Two opposed pistons share one straight 6.5 mm bore in a small aluminium gripper; design the piston. Count distances from the middle of the bore.

Air at 6 bar, 8 at most, enters at the middle through a 1.5 mm hole in the bore's wall, and must get between the pistons even when both are home. The outer end stands at 4.5 mm when home and travels 2.0 mm outward. There it pushes the rounded toe of an anodised aluminium lever, 3.8 mm wide, that bears 0.5 mm off the bore's axis. The same lever brings the piston back with as little as 2.7 N, so friction must stay low.

The bore is unbroken only as far as 5.0 mm, and the seal may not pass that point. The seal is a 4.6 x 1 mm O-ring of soft nitrile. The piston also carries a 2.5 x 3 mm magnet that a switch outside must sense. Quantity is 4,000 a year, at a grip every ten seconds.

Brass C360 suits all three demands: it turns quickly, does not rust in damp air and does not screen the magnet. Groove, skirt and pocket are cut in one chucking, so they run true to each other; the crown is faced afterwards.

The piston is 6.45 mm in diameter and 4.3 mm long. Home, its inner end is 0.2 mm from the middle. A 4.2 mm pip, 0.4 mm long, keeps the wider faces apart, so air always finds a way in.

The groove is 4.75 mm in diameter and 1.2 mm wide. It squeezes the cord by 12 percent, which keeps friction low. Its outer edge lies 2.4 mm from the inner end, so at full stroke it reaches 0.2 + 2.0 + 2.4 = 4.6 mm, short of the 5.0 mm limit.

The magnet is bonded into a 2.6 mm pocket, 3.3 mm deep, from the inner end. That leaves 1 mm of solid crown, flat so that the lever's toe can slide on it.

The model, in build123d:

```python
"""Piston. Along z from its inner end: pip, land, seal groove, skirt and flat crown"""

from build123d import *

BORE_D = 6.5
PISTON_D, PISTON_L, PISTON_CHAMFER = BORE_D - 0.05, 4.3, 0.2
PIP_D, PIP_L = 4.2, 0.4  # keeps the air inlet clear
LAND_L = 0.8
GLAND_D, GLAND_W = 4.75, 1.2  # 12% squeeze, as for a sliding air seal, and 75% fill
GLAND_Z = PIP_L + LAND_L + GLAND_W / 2
POCKET_D, POCKET_DEPTH, POCKET_CHAMFER = 2.6, 3.3, 0.3
ON_BASE = (Align.CENTER, Align.CENTER, Align.MIN)

with BuildPart() as piston:
    with BuildSketch(Plane.XY.offset(PIP_L)):
        Circle(PISTON_D / 2)
    extrude(amount=PISTON_L - PIP_L)
    chamfer(piston.edges().filter_by(GeomType.CIRCLE), PISTON_CHAMFER)
    Cylinder(PIP_D / 2, PIP_L, align=ON_BASE)
    with BuildSketch(Plane.XY.offset(GLAND_Z)):
        Circle(BORE_D / 2)
        Circle(GLAND_D / 2, mode=Mode.SUBTRACT)
    extrude(amount=GLAND_W / 2, both=True, mode=Mode.SUBTRACT)
    with Locations(Plane.YX):
        CounterSinkHole(POCKET_D / 2, POCKET_D / 2 + POCKET_CHAMFER, POCKET_DEPTH, 90)

result = piston.part
```
